Below a winch's rope cutter we need a last guide for the rope, which also keeps the cutter in its pocket. Datum: the rope's axis and the frame's flat underside.

The frame has a round-ended recess, 20.2 × 12.2 mm and 2 mm deep, with M2 threads at x ±7. Above it lies the cutter's ceramic holder, 8 mm along x and 18 across. Its rod, 3.9 mm above the underside, reaches 500 °C for some seconds.

The rope runs in a bought ceramic eyelet, 6 mm across and 4 long. Underneath, a hinged plate closes against the underside; it has an 11 mm hole round the rope. From 2.8 mm below the underside, a silicone cone held in that plate narrows the way to 10 mm. With no bucket docked the plate hangs open by 3.5°, which shifts the cone's bore 0.5 mm sideways. The docked plug's tip comes up to 7.5 mm below the underside.

The leaning rope pushes sideways with 10 N, and 37 N if it snags. It brings water along, which mustn't stand under the rod. 500 a year.

With a 500 °C rod just above, plastic is out. The guide is milled from 6061 and anodised.

A plate of 20 × 12 × 2 mm fills the recess flush, so the hinged plate can close on the underside. It holds the ceramic up, and two countersunk M2 screws hold it. From the plate an 8 mm spigot reaches 5.5 mm below the underside. That leaves 1.5 mm round it in the 11 mm hole, 1 mm in the cone's 10 mm bore and 2 mm to the plug's tip. While the plate hangs open, 0.5 mm is left on the cone's tighter side.

The eyelet drops in from above, into a 6.1 mm bore, and rests on a lip 0.5 mm high. The lip only keeps it from falling. A leaning rope bends round the eyelet's lower edge and presses it upward, and rope that is hauled in drags it the same way, toward the hot rod. So the eyelet is glued into its bore.

What the eyelet wipes off the rope would collect on top of it. A slot 5 mm wide and 3 mm deep, level with the eyelet's top, therefore runs right across and lets water out both ways. It parts the plate in two, and the spigot below joins the halves.

The model, in CadQuery:

```python
"""Fairlead. Origin on its top, on the rope. It holds the heater in its pocket, and the eyelet under it as the rope's last guide."""

import cadquery as cq

FRAME_UNDER_Z = 157
FAIRLEAD_PLATE = (20, 12, 2)
FAIRLEAD_DRAIN = 5
FAIRLEAD_SCREW_X = 7
FAIRLEAD_SINK = (2.2, 4.6)
SEAT_PLAY = 0.1
HEATER_Z = FRAME_UNDER_Z + FAIRLEAD_PLATE[2]
SPIGOT_D, SPIGOT_Z, EYELET, EYELET_LIP = 8, 151.5, (6, 4, 1.6), (5, 0.5)  # the eyelet's diameter, length and bore; the lip's bore and height


length, thick = HEATER_Z - SPIGOT_Z, FAIRLEAD_PLATE[2]
spigot = cq.Workplane("XY").circle(SPIGOT_D / 2).extrude(-length)
drain = cq.Workplane("XY").rect(FAIRLEAD_DRAIN, FAIRLEAD_PLATE[1]).extrude(-(length - EYELET_LIP[1] - EYELET[1]))

fairlead = (
    cq.Workplane("XY")
    .slot2D(FAIRLEAD_PLATE[0], FAIRLEAD_PLATE[1])
    .extrude(-thick)
    .union(spigot)
    .pushPoints([(0, 0)])
    .cboreHole(EYELET_LIP[0], EYELET[0] + SEAT_PLAY, length - EYELET_LIP[1])
    .cut(drain)  # what the eyelet wipes off the rope runs out both ways
    .copyWorkplane(cq.Workplane(cq.Plane(origin=(0, 0, -thick), xDir=(1, 0, 0), normal=(0, 0, -1))))
    .pushPoints([(-FAIRLEAD_SCREW_X, 0), (FAIRLEAD_SCREW_X, 0)])
    .cskHole(FAIRLEAD_SINK[0], FAIRLEAD_SINK[1], 90, thick)
)

result = fairlead
```
